- Carries a breaker and a changeover switch under the closed top of a steel cabinet. A copper link joins the two devices, and its screws can't be reached once they are in.
- Datum: z = 0 at the underside of the top, x from the cabinet's middle, y from the devices' centreline.
- Each device clips on a 35 mm top-hat rail, 54 mm long, centred at x ±84, with its underside at z −64.3 and slots at x ±84 ±12.5. The devices are centred at x ±73.
- The top has 4.5 mm holes at x ±46, y ±9.5.
- The side lips have inner faces at x ±133.2, each with an inward M4 stud at z −9.8, y 0.
- Several cables pass beside the devices and need holding.
- Load: 100 N straight down on one device.
- Dry, 40 °C; 1,200 a year.

Both devices must hold their spacing while the link is clamped on the bench, so one strip carries both. It is 35 mm wide and 2 mm thick, folded into a raised middle that meets the top and a lower cradle on each side, at z −64.3.

The outer ends turn up to the side lips. Each cradle is then a beam, 79 mm long, instead of a cantilever; its outer end has only 25 N to carry, by the grip of the nut on the stud. 100 N at x 73 gives about 1,500 N·mm; beside a nut hole, where 29.6 mm of width is left, that is 76 MPa.

The ends are open forks, 4.5 mm wide, so the wired assembly rises onto the studs without threading. Eight 5.4 mm holes take pressed-in M4 nuts, so that their screws go in from above without a spanner below. Slots of 9 × 3 mm in all four uprights take cable ties.

I laser-cut and fold galvanised sheet, which needs no later coating. The four holes in the middle lie close to bends, so they are drilled after folding.

The part in FreeCAD (millimetres):

```python
"""Rail bracket. One strip with a cradle for each device, so that both stand in place before the links are clamped.

It hangs from the top of the chassis and, by two forks, from the studs in its lips; z = 0 is its upper face."""

import FreeCAD as App
import Part
from FreeCAD import Vector

WIDTH = 270
TOP = 515
SHEET = 1.2  # of the chassis; every sheet is bent at a radius of its thickness
CEILING = TOP - SHEET
LIP_PLAY = 0.6
LIP_X = WIDTH / 2 - LIP_PLAY  # its outer face
DEVICE_Y = 128.5
RAIL_Z = 457
RAIL_H = 7.5
RAIL_X = 84
RAIL_SLOT_PITCH = 25
BRACKET_T, BRACKET_W, BRACKET_WEB_X, BRACKET_TIE_Z = 2, 35, 53, 462
BRACKET_LEG_X, BRACKET_LEG_TOP, BRACKET_FORK = LIP_X - SHEET - BRACKET_T / 2, 511, 10
BRACKET_SCREW_X, BRACKET_SCREW_PITCH = 46, 19
CLEAR = {3: 3.4, 4: 4.5, 5: 5.5, 6: 6.6}
TIE_SLOT, TIE_INSET = (9, 3), 5.5  # for a cable tie, and its middle from the edge
CLINCH = {3: (4.2, 6.3, 1.5), 4: (5.4, 7.9, 2), 6: (8.7, 11, 4)}  # shank, body, height


def grid(pitch, count=(2, 2), at=(0, 0)):
    return [(at[0] + (i - (count[0] - 1) / 2) * pitch[0], at[1] + (j - (count[1] - 1) / 2) * pitch[1]) for i in range(count[0]) for j in range(count[1])]


BRACKET_SCREWS = grid((2 * BRACKET_SCREW_X, BRACKET_SCREW_PITCH), at=(0, DEVICE_Y))


def folded(points, t):
    """The section of a sheet whose middle runs through the points, with square bends."""
    points = [Vector(x, 0, z) for x, z in points]
    radius = 1.5 * t
    edges = []
    # up one side of the sheet and back along the other, always on the left of the path
    for path in (points, points[::-1]):
        runs = [(b - a).normalize() for a, b in zip(path, path[1:])]
        lefts = [Vector(-u.z, 0, u.x) for u in runs]
        start = path[0] + lefts[0] * (t / 2)
        for p, u, v, left in zip(path[1:-1], runs, runs[1:], lefts):
            centre = p + (v - u) * radius
            r = radius - left.dot(v) * t / 2
            a = centre - v * r
            middle = centre + (u - v).normalize() * r
            b = centre + u * r
            edges += [Part.LineSegment(start, a).toShape(), Part.Arc(a, middle, b).toShape()]
            start = b
        end = path[-1] + lefts[-1] * (t / 2)
        across = path[-1] - lefts[-1] * (t / 2)
        edges += [Part.LineSegment(start, end).toShape(), Part.LineSegment(end, across).toShape()]
    return Part.Face(Part.Wire(edges))


def slot(length, width, x, y, z):
    """An upright slot through the sheet whose middle is at x."""
    r = width / 2
    h = length / 2 - r
    x -= BRACKET_T
    a, b = Vector(x, y - r, z - h), Vector(x, y + r, z - h)
    c, d = Vector(x, y + r, z + h), Vector(x, y - r, z + h)
    outline = Part.Wire([
        Part.Arc(a, Vector(x, y, z - h - r), b).toShape(),
        Part.LineSegment(b, c).toShape(),
        Part.Arc(c, Vector(x, y, z + h + r), d).toShape(),
        Part.LineSegment(d, a).toShape(),
    ])
    return Part.Face(outline).extrude(Vector(2 * BRACKET_T, 0, 0))


BRACKET_SEAT = RAIL_Z - RAIL_H - CEILING - BRACKET_T / 2
BRACKET_HALF = [(BRACKET_WEB_X, -BRACKET_T / 2), (BRACKET_WEB_X, BRACKET_SEAT), (BRACKET_LEG_X, BRACKET_SEAT), (BRACKET_LEG_X, BRACKET_LEG_TOP - CEILING)]
BRACKET_LINE = [(-x, z) for x, z in reversed(BRACKET_HALF)] + BRACKET_HALF
BRACKET_TOP_HOLES = [(x, y - DEVICE_Y) for x, y in BRACKET_SCREWS]
BRACKET_SEAT_HOLES = [at for s in (1, -1) for at in grid((RAIL_SLOT_PITCH, 0), (2, 1), (s * RAIL_X, 0))]
BRACKET_TIE = (TIE_INSET - BRACKET_W / 2, BRACKET_TIE_Z - CEILING)

webs, legs = ([s * x for s in (-1, 1)] for x in (BRACKET_WEB_X, BRACKET_LEG_X))
section = folded(BRACKET_LINE, BRACKET_T)
bracket = section.translated(Vector(0, -BRACKET_W / 2, 0)).extrude(Vector(0, BRACKET_W, 0))

cuts = [
    Part.makeCylinder(CLINCH[4][0] / 2, 2 * BRACKET_T - BRACKET_SEAT, Vector(x, y, BRACKET_SEAT - BRACKET_T))
    for x, y in BRACKET_TOP_HOLES + BRACKET_SEAT_HOLES
]
cuts += [slot(*TIE_SLOT, x, *BRACKET_TIE) for x in webs + legs]
cuts += [slot(2 * BRACKET_FORK, CLEAR[4], x, 0, BRACKET_LEG_TOP - CEILING) for x in legs]

result = bracket.cut(cuts)
Part.show(result)
```
